This is the rear half of a field robot's floor. It carries 0.3 kg of electrics, and the motor's feet clamp through it. Positions in mm from the robot's middle, x rearward, y right.

- Lies on 30 mm rails, tops level: sides at y ±145, cross rails at x −57, 9, 47 and 190. The last two slide in beneath it later, so nothing may project below.
- The front floor ends at x −54.5.
- Corner brackets fill x above 192 with y beyond ±131.
- A belt runs through it within x −38.5 to −12, y ±30.
- M6 fixings: (−41, ±145). M5: (9, ±49.5), (190, ±100), (150, −70). M4: (190, 0), (190, 74).
- A disk on top has M3 threads in its underside at x −9.6 and 67, y 62.15 and 123.85.
- A panel's foot, 20 x 3, stands in it at (110, −128.5).
- Dust and drips. One a year.

A flat piece with many holes, made once, suits laser cutting. I use 2.5 mm 5052-H32 aluminium, painted against drips.

The sheet starts at x −53.5, which leaves 1 mm to the front floor, and the joint lies over the cross rail at −57, so both edges are supported. It is 316 mm wide, within the side rails' outer faces. From x 186 on it narrows to ±129 mm, which clears the corner brackets by 2 mm sideways and 6 mm lengthways.

The belt's opening is 34.5 x 68 mm with 4 mm corners, and leaves 4 mm on each side of the belt's range. The panel's foot gets a slot of 23 x 3.8 mm.

The disk's four M3 holes are countersunk from below. Flat heads then sit flush, and the two rails can slide in underneath. All other holes are plain clearance holes: 6.6 mm for M6, 5.5 for M5 and 4.5 for M4.

The model, in OpenSCAD:

```openscad
// Rear floor.

$fn = 96;

PROFILE = 30;
BOX_W = 320;
SIDE_Y = (BOX_W - PROFILE) / 2;
CROSS_L = BOX_W - 2 * PROFILE;
MID_X = -5;  // middle of the running gear
WHEELBASE = 380;
CLEAR = [[3, 3.4], [4, 4.5], [5, 5.5], [6, 6.6]];  // screw size, clearance hole
FLOOR_T = 2.5;
FLOOR_W = 316;
FLOOR_ENDS = [-215, 212];
FLOOR_SEAM = -54;
FLOOR_NOTCH = [186, 129];
FLOOR_BOLT = 13;
FLOOR_SCREW_Y = 100;  // screws into the axle rails
TAB_X = 110;  // tabs that hold the side panel's foot
TAB_W = 20;
PANEL_T = 3;
PANEL_Y = -CROSS_L / 2;
MOUNT_X = 15;
MOUNT_T = 12;
MOUNT_FEET = 49.5;
MOTOR_RAIL = MOUNT_X - MOUNT_T / 2;  // takes the belt's pull off the floor sheet
BELT_W = 10;
BELT_X = -17;
SPARE_X = -33.5;
POST_AT = [5, 59];
DISK_AT = [31, 93];
DISK_HOLES = [for (x = [-40.6, 36], y = [-30.85, 30.85]) [x, y]];
RELAY_AT = [150, -70];
RESISTOR_Y = 37;
RESISTOR_HOLES = 37;
eps = 0.01;

function clear(size) = lookup(size, CLEAR);

// Mouth of the countersink for an ISO 10642 head.
function countersink(size) = round((2.24 * size + 0.1) * 10) / 10;

// A hole that enters at the origin and runs along -z, with a 90 degree countersink.
module sunk(size, depth) {
    d = clear(size);
    lead = (countersink(size) - d) / 2;
    translate([0, 0, -depth - eps])
        cylinder(d = d, h = depth + 2 * eps);
    translate([0, 0, -lead])
        cylinder(r1 = d / 2, r2 = d / 2 + lead + eps, h = lead + eps);
}

// A polygon with its outer and inner corners rounded.
module rounded(points, radius) {
    offset(r = -radius) offset(delta = radius)
        offset(r = radius) offset(delta = -radius)
            polygon(points);
}

module rounded_rectangle(size, radius) {
    offset(r = radius)
        square([size[0] - 2 * radius, size[1] - 2 * radius], center = true);
}

AXLE_RAIL = WHEELBASE / 2 + POST_AT[0];

// The floor from the seam to the front (end -1) or rear (end 1), with its screw holes.
module floor_outline(end) {
    seam = FLOOR_SEAM + end * 0.5;
    far = FLOOR_ENDS[end > 0 ? 1 : 0];
    notch_x = end * FLOOR_NOTCH[0];
    notch_y = FLOOR_NOTCH[1];
    side = [[seam, FLOOR_W / 2], [notch_x, FLOOR_W / 2], [notch_x, notch_y], [far, notch_y]];
    difference() {
        rounded(concat(side, [for (i = [3:-1:0]) [side[i][0], -side[i][1]]]), 2);
        for (y = [-SIDE_Y, SIDE_Y])
            translate([FLOOR_SEAM + end * FLOOR_BOLT, y]) circle(d = clear(6));
        for (y = [-FLOOR_SCREW_Y, FLOOR_SCREW_Y])
            translate([MID_X + end * AXLE_RAIL, y]) circle(d = clear(5));
        translate([end * TAB_X, PANEL_Y + PANEL_T / 2])
            rounded_rectangle([TAB_W + 3, PANEL_T + 0.8], 0.5);
    }
}

RESISTOR_SEATS = [for (y = [-RESISTOR_HOLES, RESISTOR_HOLES]) [MID_X + AXLE_RAIL, RESISTOR_Y + y]];
DISK_SEATS = [for (p = DISK_HOLES) DISK_AT + p];  // sunk, so that the rear rails slide in under the floor

module rear_floor_outline() {
    difference() {
        floor_outline(1);
        translate([(BELT_X + SPARE_X) / 2, 0])  // open for the belt on either pair of pulleys
            rounded_rectangle([BELT_X - SPARE_X + BELT_W + 8, 68], 4);
        for (p = [[MOTOR_RAIL, -MOUNT_FEET], [MOTOR_RAIL, MOUNT_FEET], RELAY_AT])
            translate(p) circle(d = clear(5));
        for (p = RESISTOR_SEATS)
            translate(p) circle(d = clear(4));
    }
}

difference() {
    linear_extrude(FLOOR_T) rear_floor_outline();
    for (p = DISK_SEATS)
        translate([p[0], p[1], 0]) rotate([180, 0, 0]) sunk(3, FLOOR_T);
}
```
